The front of a foam fuselage ends in an open section, and a plastic camera nose has to be screwed to it. Design the part that is glued into that opening and takes the screws.

Datum: centre line and base line, x sideways, z up. The fuselage's skin there is 43 mm from the centre at z = 90, with its top at z = 130 and its bottom at z = 55; leave at least 2.5 mm of foam all round. Three M2 screws hold the nose, at x = ±32, z = 101 and at x = 0, z = 67, with nuts behind. A video transmitter stands ahead of you on four M2 screws, on a 20 mm square centred at z = 105, with 14 mm spacers between it and your part. It gets hot, and the air that cools it must pass aft. Its three leads, up to 1.2 mm thick, pass beside the lowest screw. At 4 g, nose and transmitter pull with about 4 N. Quantity: 3,000 yearly.

With only 4 N to carry, the part is settled by its holes and openings. It is a flat plate of 3 mm plywood, laser cut, which glues to foam and gives the nuts a firm face. The seven screw holes are drilled to 2.4 mm.

The outline is a twelve-sided figure, 77 mm wide and 64 mm high, that stays about 3 to 6 mm inside the skin. Straight sides are enough, since foam is moulded to match.

Air passes through two wide windows: 48 × 13 mm under the transmitter's screws and 44 × 10 mm between their two rows. At least 3.8 mm of wood is left between window and screw hole. Two small windows of 10 × 5 mm flank the lowest screw. One takes the three leads, and the twin keeps the plate symmetric, so it cannot be glued in the wrong way round.

The part in CadQuery (millimetres):

```python
"""Nose frame, drawn lying flat: y here is the brief's height z, and z is the plate's thickness."""

import cadquery as cq

SIDES = (1, -1)  # left, right
BODY = [(82, 43, 90, 130, 55, 18), (130, 52, 87, 150, 45, 23), (190, 56, 85, 162, 38, 26), (250, 58, 83, 168, 34, 28), (300, 58, 82, 168, 32, 28), (400, 58, 80, 165, 31, 28),
        (500, 56, 79, 155, 31, 27), (600, 51, 77, 139, 33, 24), (700, 42, 75, 122, 37, 20), (800, 32, 73, 110, 42, 16), (900, 22, 73, 98, 48, 11), (984, 7, 75, 85, 65, 3)]
NOSE_HOLE = 2.4
NOSE_SCREWS = [(32, 101), (-32, 101), (0, 67)]
VTX_AT = (0, 62, 105)
VTX_HOLES = 20
VTX_SCREWS = [(sx * VTX_HOLES / 2, VTX_AT[2] + sz * VTX_HOLES / 2) for sx in SIDES for sz in SIDES]
PLY = 3
FRAME_INSET = 4


def frame_outline():
    """The nose frame's edge, in the plane across the fuselage."""
    _, half, chine, crest, keel, sole = BODY[0]
    half, crest, keel = half - FRAME_INSET, crest - FRAME_INSET, keel + FRAME_INSET
    side = [(sole - 4, keel + 1.5), (half - 9, keel + 14), (half - 0.5, chine), (half - 2, chine + 14), (half - 10, crest - 9), (14, crest - 1.5)]
    return cq.Workplane("XY").polyline(side + [(-x, z) for x, z in side[::-1]]).close()


FRAME_HOLES = NOSE_SCREWS + VTX_SCREWS
FRAME_WINDOWS = [(0, 83, 48, 13), (0, VTX_AT[2], 44, 10), (10, 67, 10, 5)]  # x, z, width, height: for air and leads


def windows(rows):
    """Each with its twin across the middle."""
    cutter = cq.Workplane("XY")
    for x, y, width, length in rows:
        for at in sorted({(x, y), (-x, y)}):
            window = cq.Workplane("XY").center(*at).rect(width, length).extrude(PLY)
            cutter = cutter.add(window.edges("|Z").fillet(min(width, length) / 4))
    return cutter.combine()


frame = (
    frame_outline()
    .extrude(PLY)
    .cut(windows(FRAME_WINDOWS))
    .faces(">Z")
    .workplane(origin=(0, 0, 0))
    .pushPoints(FRAME_HOLES)
    .hole(NOSE_HOLE)
)

result = frame
```
